This is the round wall of a vacuum chamber, with 1 bar of air pressing from outside. Heights are from the chamber's floor. At the bottom a ring, 352.4 mm across and 14 mm high with a 2 mm bevel round its upper edge, is welded inside, flush with the wall's lower edge. At the top a flange, its underside at 296 mm, has a recess 359.6 mm across and 5 mm deep. Six round bosses of 118 mm diameter pass through the wall at 87 mm height, 60° apart, and are welded in from inside. A rack inside sweeps a radius of 166 mm. The chamber hangs by its flange and carries up to 700 N when vented. Sixty are built each year.

A cylinder this size is cheapest from sheet: 4 mm stainless steel, cut flat, rolled to 360 mm outside and butt welded. Its inner radius of 176 mm clears the rack by 10 mm.

Rolled sheet is never quite round, so both ends are ground true while a mandrel holds them. The top becomes a spigot of 359.2 mm, 5 mm long, for the flange's recess. The bottom becomes a socket of 352.8 mm that ends in a small cone, on which the ring's bevel stops flush. Each cut takes 0.4 mm and leaves 3.6 mm to weld.

The port holes are 118.3 mm, and are milled only when ring and flange hold the wall round. They leave about 66 mm of wall between neighbours.

Pressure does not set the thickness: hoop stress in the plain wall is 0.101 × 180/4 = 4.5 MPa. Nor does buckling, which outside pressure can cause: even as an endless tube, with no help from ring and flange, the plain wall would buckle only at 193,000/(4 × 0.91) × (4/178)³ = 0.60 MPa, about six times the air's pressure.

The model, in CadQuery:

```python
"""Chamber shell. Rolled and butt welded at the back, and sized at both ends; the port holes are milled once ring and flange hold it round."""

import math
import cadquery as cq


def polar(radius, angle):
    return radius * math.cos(math.radians(angle)), radius * math.sin(math.radians(angle))


BASE_Z, BASE_T = 468, 26
FLOOR_Z = BASE_Z + BASE_T
FLANGE_Z = 790
SHELL_D = 360
SHELL_T = 4
SHELL_SKIM, SHELL_SEAT, SHELL_PLAY = 0.4, 5, 0.4  # the shell's ends are ground true: a spigot under the flange, and a socket for the ring
SHELL_BORE = SHELL_D - 2 * SHELL_T
SHELL_SPIGOT_D, SHELL_SOCKET_D = SHELL_D - 2 * SHELL_SKIM, SHELL_BORE + 2 * SHELL_SKIM
SHELL_LEAD_IN = 2  # on ring and flange; it draws an oval shell round
SHELL_H = FLANGE_Z + SHELL_SEAT - FLOOR_Z
RING_T = 14
SOCKET_DEPTH = RING_T - SHELL_LEAD_IN - SHELL_PLAY / 2  # to the cone on which the ring's lead-in stops
PORT_Z = FLOOR_Z + 87
VIEW_ANGLES = [60, 120, 180, 240, 300]  # the two at the back face the two in front
BLANK_ANGLE = 0
PORT_ANGLES = [*VIEW_ANGLES, BLANK_ANGLE]
BOSS_D = 118
BOSS_PLAY = 0.3
PORT_HOLE = BOSS_D + BOSS_PLAY


def half_section(corners):
    """The half section of a turned piece, from corners (diameter, z)."""
    return cq.Workplane("XZ").polyline([(d / 2, z) for d, z in corners]).close()


neck = SHELL_H - SHELL_SEAT
shell = half_section([(SHELL_SOCKET_D, 0), (SHELL_D, 0), (SHELL_D, neck), (SHELL_SPIGOT_D, neck), (SHELL_SPIGOT_D, SHELL_H),
                      (SHELL_BORE, SHELL_H), (SHELL_BORE, SOCKET_DEPTH + SHELL_SKIM), (SHELL_SOCKET_D, SOCKET_DEPTH)]
                     ).revolve(360, (0, 0, 0), (0, 1, 0))
for angle in PORT_ANGLES:
    port = cq.Plane(origin=(*polar(SHELL_D / 2 + 1, angle), PORT_Z - FLOOR_Z), xDir=(0, 0, 1), normal=(*polar(1, angle), 0))
    shell = shell.cut(cq.Workplane(port).circle(PORT_HOLE / 2).extrude(-SHELL_D / 8))

result = shell
```
